A tool head and its slide sit on top of a tall mast. This part joins the mast's cap to the slide's bed.

- Below, the cap: 118 mm wide, with a 50 mm centring bore 4 mm deep and four M8 threads on an 84 mm circle.
- Above, the bed: a 6 mm floor with a 50 mm bore and four 9 mm holes on the same circle. The screws go in from the bed.
- The bed's underside must stand 31 mm above the cap.
- Weight carried: 60 kg. Bending moment: up to 250 N m from the overhanging head and side pulls. Torque about the vertical: 216 N m at peak.
- Two a year. Mass counts, since the part rides at the top.

Everything here lies round one axis, so it is a turned aluminium ring, 112 mm across and 31 mm high, just inside the cap's width.

A spigot at each end, 3 mm long, fits the 50 mm bores with 0.04 mm of play and centres the bed on the mast. Both are shorter than their bores are deep, so the flat faces meet first. A 40 mm hole through the middle saves mass.

Four long M8 screws pass through 9 mm holes and clamp bed, neck and cap together. At about 16 kN each, friction holds 4 × 16,000 × 0.15 × 0.042 = 400 N m against the 216, so no dowels are needed. The bending moment adds 250 / (2 × 0.059) = 2.1 kN to a screw, well under its preload.

CAD program (build123d, mm):

```python
"""Neck."""

import math
from build123d import *

CLEAR = {3: 3.4, 4: 4.5, 5: 5.5, 6: 6.6, 8: 9, 10: 11}  # ISO 273, medium
SLIP = 0.04
LEAD_IN = 0.5
NECK_D, NECK_H, NECK_PCD, NECK_SPIGOT, NECK_SPIGOT_H = 112, 31, 84, 50, 3
UP = (0, 0, 1)
PX = (1, 0, 0)
PY = (0, 1, 0)
BELOW = (Align.CENTER, Align.CENTER, Align.MAX)
CUT = Mode.SUBTRACT
sin, cos, tan = (lambda a, f=f: f(math.radians(a)) for f in (math.sin, math.cos, math.tan))


def at(x=0, y=0, z=0, way=UP, x_dir=None):
    """A place whose z points along `way`."""
    return Plane((x, y, z), x_dir=x_dir or (PX if abs(way[0]) < 0.5 else PY), z_dir=way).location


def on(points, z, way=UP):
    return [at(x, y, z, way) for x, y in points]


def polar(r, angle):
    return r * cos(angle), r * sin(angle)


def ring(circle, n, start=0):
    return [polar(circle / 2, start + 360 * k / n) for k in range(n)]


def outline(*points):
    """A face through (x, y) points; a third number chamfers that corner, or rounds it if it is negative."""
    flat = [p[:2] for p in points]
    turn = sum(a[0] * b[1] - b[0] * a[1] for a, b in zip(flat, flat[1:] + flat[:1]))
    face = Face(Wire.make_polygon(flat if turn > 0 else flat[::-1]))
    for x, y, size in (p for p in points if len(p) == 3):
        corner = [face.vertices().sort_by_distance((x, y, 0))[0]]
        face = face.chamfer_2d(size, size, corner) if size > 0 else face.fillet_2d(-size, corner)
    return face


def spun(*points, mode=Mode.ADD):
    """Revolves the half section through (radius, z) points about z."""
    revolve(outline(*points).rotate(Axis.X, 90), Axis.Z, mode=mode)


def holes(places, d, depth):
    with Locations(*places):
        Cylinder(d / 2, depth, align=BELOW, mode=CUT)


r = (NECK_SPIGOT - SLIP) / 2
with BuildPart() as neck:
    spun((r - 5, -NECK_SPIGOT_H), (r, -NECK_SPIGOT_H, LEAD_IN), (r, 0), (NECK_D / 2, 0, 1), (NECK_D / 2, NECK_H, 1), (r, NECK_H), (r, NECK_H + NECK_SPIGOT_H, LEAD_IN), (r - 5, NECK_H + NECK_SPIGOT_H))
    holes(on(ring(NECK_PCD, 4, 45), NECK_H), CLEAR[8], NECK_H)

result = neck.part
```
